Behind a field robot's electronics lies a wheel bay whose sides are open up to 143 mm above the floor, full of spray and dust; a wall must separate the two. It stands across a welded tail between floor and lid, 200 mm apart, and sides at ±101 mm from the centre line. Four 35 × 35 × 3 angle rails run through its corners, heels outward. Heights count from the floor, and minus is to the left, seen from the electronics. A 60 mm fan with M4 screws on a 50 mm square blows out through the wall at the centre, height 96, and fingers must not reach it from the bay. M12 sockets sit at ±62, height 76. Grommets for 12.5 mm holes go at ±62, height 106, and at −82, height 181, for a hose. Loads are small. The yearly need is 20.

This is a closing wall with many openings, so a flat laser-cut sheet does the job, but for a hood over the fan's slots. I use 2 mm S235: the loads are small, it welds to the rails, and grommets are sold for that thickness.

The outline steps round each rail. It runs inside the 3 mm flanges and out to the sides beyond their toes, with 0.2 mm of play there. Between the toes it reaches floor and lid, and a bead of sealant closes the rim. Rolled angle has a root radius of about 5 mm in its heel, which square corners would foul by 2 mm, so the sheet's four corners there are chamfered by 5 mm; the sealant fills what stays open.

The fan blows through five upright slots of 44 × 5 mm at 8 mm pitch. A finger does not pass 5 mm. The slots open about 1,070 mm², which throttles the fan somewhat; one round opening would flow better but would need a guard of its own. The slots also face the bay's spray, and the fan's draught does not stop drops, so bare slots would not keep the electronics dry. A hood folded from the same sheet is therefore welded over them on the bay's side, from height 130 down to 30, 60 mm wide and 30 mm deep inside, and open only at its foot. The foot lies 44 mm below the slots, so a splash off the floor would have to fly up more steeply than 55° to go straight into one if it comes square to the wall, and more steeply than 38° if it comes slantwise, past a front corner of the foot to the farthest slot. The foot's opening of 1,800 mm² and the 3,600 mm² between its three free sides and the floor lie in series with the slots, and together they pass air like one of about 890 mm², a sixth less than the slots alone, so the cooling must be tried with the hood on.

Two millimetres holds fewer than three turns of an M4 thread, so the four fan holes are 5.4 mm, for pressed-in nuts. These go in from the bay's side, before the hood is welded over them. The socket holes are 12.3 mm, which passes an M12 neck with little play.

CAD program (build123d, mm):

```python
"""Partition."""

from functools import cache
from build123d import *

SEAT = {4: 5.4, 5: 6.4, 6: 8.7}
NECK_HOLE = 12.3
GROMMET_HOLE = 12.5
FRAME_Z0 = 249
FRAME_Z1 = 449
SPINE_X = 101
RAIL = 35
WALL = 3
PANEL = 2
FAN_PITCH = 50
FAN_Z = 345
PARTITION_SOCKETS, GROMMETS = ([(x, z) for x in (-62, 62)] for z in (325, 355))
HOSE_PORT = (-82, 430)  # in the partition
HEEL_CHAMFER = 5  # clears the root radius of the rolled rails
HOOD, HOOD_Z = (60, 30), (279, 379)  # over the fan's slots: wide and deep inside; foot and top. Its bends are drawn square
CUT = Mode.SUBTRACT


def grid(xs, ys):
    return [(x, y) for x in xs for y in ys]


def both(v):
    return -v, v


def mirrored(half):
    """An outline that is symmetric about its y axis, from its right half."""
    return [*half, *((-x, y) for x, y in reversed(half) if x)]


def rounds(points, d):
    """Round holes in the sketch that is being built."""
    with Locations(*points):
        Circle(d / 2, mode=CUT)


FAN_SCREWS = grid(both(FAN_PITCH / 2), (FAN_Z - FAN_PITCH / 2, FAN_Z + FAN_PITCH / 2))


@cache
def make_partition():
    """Between the rails it reaches floor, sides and lid; a bead of sealant closes its rim.

    Drawn flat, with x across and y up: the floor is at y = 249, and z = 0 is the face toward the bay, where the hood stands out.
    """
    inner, toe = SPINE_X - WALL, RAIL + 0.2
    corner = [(SPINE_X - toe, 0), (SPINE_X - toe, WALL), (inner - HEEL_CHAMFER, WALL), (inner, WALL + HEEL_CHAMFER), (inner, toe), (SPINE_X, toe)]
    half, deep, (low, top) = HOOD[0] / 2, HOOD[1], HOOD_Z
    with BuildPart() as plate:
        with BuildSketch():
            Polygon(*mirrored([(x, FRAME_Z0 + z) for x, z in corner] + [(x, FRAME_Z1 - z) for x, z in reversed(corner)]), align=None)
            with Locations((0, FAN_Z)):
                with GridLocations(8, 0, 5, 1):
                    SlotOverall(44, 5, rotation=90, mode=CUT)
            rounds(FAN_SCREWS, SEAT[4])
            rounds([*GROMMETS, HOSE_PORT], GROMMET_HOLE)
            rounds(PARTITION_SOCKETS, NECK_HOLE)
        extrude(amount=PANEL)
        with BuildSketch():  # the hood's sides and top; its foot is open
            Polygon(*mirrored([(half, top - PANEL), (half, low), (half + PANEL, low), (half + PANEL, top)]), align=None)
        extrude(amount=-deep)
        with BuildSketch(Plane.XY.offset(-deep)):  # the hood's front
            Polygon(*mirrored([(half + PANEL, low), (half + PANEL, top)]), align=None)
        extrude(amount=-PANEL)
    return plate.part


result = make_partition()
```
